This piece ties a walking exoskeleton's frame to the wearer's waist. It runs across the small of the back and round both hips, outside two foam wings that are sewn to it.

Measure u along it from mid-back and z from the frame's centre height.
- A stiff plate lies inside it at mid-back, u ±62.5, z −20 to +34. Four 10 mm posts on the plate pass through at u ±45, z ±12.7.
- On each side a plastic link from the hip drive is stitched on at u 137 to 160 and 244 to 268. It pulls with 65 N at peak torque.
- A 38 mm waist strap is sewn on from u = 268 forward, centred at z = 0.5.

Beyond the plate it follows a curve of 107 mm radius. It must bend with the body and stand sweat, rain and daily buckling. We need 5,000 a year.

The band has to pull without stretching, yet crumple when the frame is folded, so I use 1 mm fabric and leave the padding to the wings. It is cut flat on a steel-rule die and needs no forming: it bends one way only, and cloth takes the curve of the hips by itself when it is sewn and worn.

It is 56 mm high, which leaves 9 mm beside the 38 mm strap for stitching. At 65 N that is about 1.2 N/mm², and 2.3 N/mm² at the post holes, where 27.7 mm of cloth is left, so strength doesn't set the size; the seams do. Each end runs to u = 301, which gives the strap 33 mm of lap to be sewn on.

Behind the pack the lower edge rises by 7.5 mm, level with the plate's lower edge, so no loose cloth hangs below it. The step has 6 mm corners. The four post holes are 10.4 mm, an easy fit on the 10 mm posts, and come from the same die stroke as the outline. Only 2.1 mm of cloth is left below the lower two, so it must be woven polyester with a coated back, whose cut edges don't fray.

The model, in FreeCAD:

```python
"""Belt band, as it is worn: x to the wearer's right, y forward, z up. The frame's centre height, the brief's z = 0, is z = 405 here."""

import math
import FreeCAD as App
import Part
from FreeCAD import Vector

PACK_AT = (0, -120, 405)  # only its height is used here: the frame's centre
FRAME_SCREWS = [(x, z) for x in (-45, 45) for z in (-12.7, 12.7)]
FRAME_POST = 10
BELT_X = 62.5
PAD_R = 100
PAD_T = 4
BAND_T = 1
WING_R = PAD_R + PAD_T + 0.5
BAND_R = WING_R + (PAD_T + BAND_T) / 2
BAND_Z = 405.5
BAND_H = 56
BAND_ANGLE = 128
BAND_RISE = [(100, BAND_Z - BAND_H / 2, 6), (88, 385, 6)]  # behind the pack the band is narrower


def along(u, off=0, z=0):
    """A point u along the band from the middle of the back, and off outward."""
    radius = BAND_R + off
    if abs(u) <= BELT_X:
        return Vector(u, -radius, z)
    angle = (abs(u) - BELT_X) / BAND_R
    return Vector(math.copysign(BELT_X + radius * math.sin(angle), u), -radius * math.cos(angle), z)


def wall_on(end, thick, z0, z1):
    """A plain wall round the back and both hips, from -end to end."""
    edges = []
    for way in (1, -1):  # out along the outer face, back along the inner one
        off = way * thick / 2
        a, b, c, d = [way * u for u in (-end, -BELT_X, BELT_X, end)]
        edges += [
            Part.Arc(along(a, off, z0), along((a + b) / 2, off, z0), along(b, off, z0)).toShape(),
            Part.LineSegment(along(b, off, z0), along(c, off, z0)).toShape(),
            Part.Arc(along(c, off, z0), along((c + d) / 2, off, z0), along(d, off, z0)).toShape(),
            Part.LineSegment(along(d, off, z0), along(d, -off, z0)).toShape(),
        ]
    return Part.Face(Part.Wire(edges)).extrude(Vector(0, 0, z1 - z0))


def flat_edges(outline):
    """The edges of a flat outline (u, z); a point's third number is its own corner radius."""
    corners = []
    for before, p, after in zip(outline[-1:] + outline[:-1], outline, outline[1:] + outline[:1]):
        at = Vector(p[0], p[1], 0)
        r = p[2] if len(p) > 2 else 0
        a = (Vector(before[0], before[1], 0) - at).normalize()
        b = (Vector(after[0], after[1], 0) - at).normalize()
        half = a.getAngle(b) / 2
        reach = r / math.tan(half)
        middle = at + (a + b).normalize() * (r / math.sin(half) - r)
        corners.append((at + a * reach, middle, at + b * reach, r))
    edges = []
    for (start, middle, end, r), following in zip(corners, corners[1:] + corners[:1]):
        if r:
            edges.append(Part.Arc(start, middle, end).toShape())
        edges.append(Part.LineSegment(end, following[0]).toShape())
    return edges


def edge_on(edge, off):
    """An edge of a flat outline (u, z), laid on the band's track."""
    count = max(4, round(edge.Length / 5))
    points = [along(p.x, off, p.y) for p in edge.discretize(count + 1)]
    curve = Part.BSplineCurve()
    curve.interpolate(Points=points, Parameters=[float(k) for k in range(count + 1)])
    return curve.toShape()


def panel(end, outline, thick):
    """A die-cut panel as it lies on the body."""
    heights = [p[1] for p in outline]
    reach = thick / 2 + 0.5
    knife = [Part.makeRuledSurface(edge_on(e, reach), edge_on(e, -reach)) for e in flat_edges(outline)]
    parts, _ = wall_on(end, thick, min(heights) - 3, max(heights) + 3).generalFuse(knife)
    return min(parts.Solids, key=lambda s: s.BoundBox.ZLength)


def both_sides(right):
    return right + [(-u, *rest) for u, *rest in right[::-1]]


BAND_END = BELT_X + BAND_R * math.radians(BAND_ANGLE)
WALL_END = BELT_X + BAND_R * math.radians(BAND_ANGLE + 2)
BAND_OUTLINE = both_sides([(BAND_END, BAND_Z + BAND_H / 2), (BAND_END, BAND_Z - BAND_H / 2), *BAND_RISE])

band = panel(WALL_END, BAND_OUTLINE, BAND_T)
for x, z in FRAME_SCREWS:
    band = band.cut(Part.makeCylinder((FRAME_POST + 0.4) / 2, 2, Vector(x, -BAND_R - 1, PACK_AT[2] + z), Vector(0, 1, 0)))

result = band
Part.show(result)
```
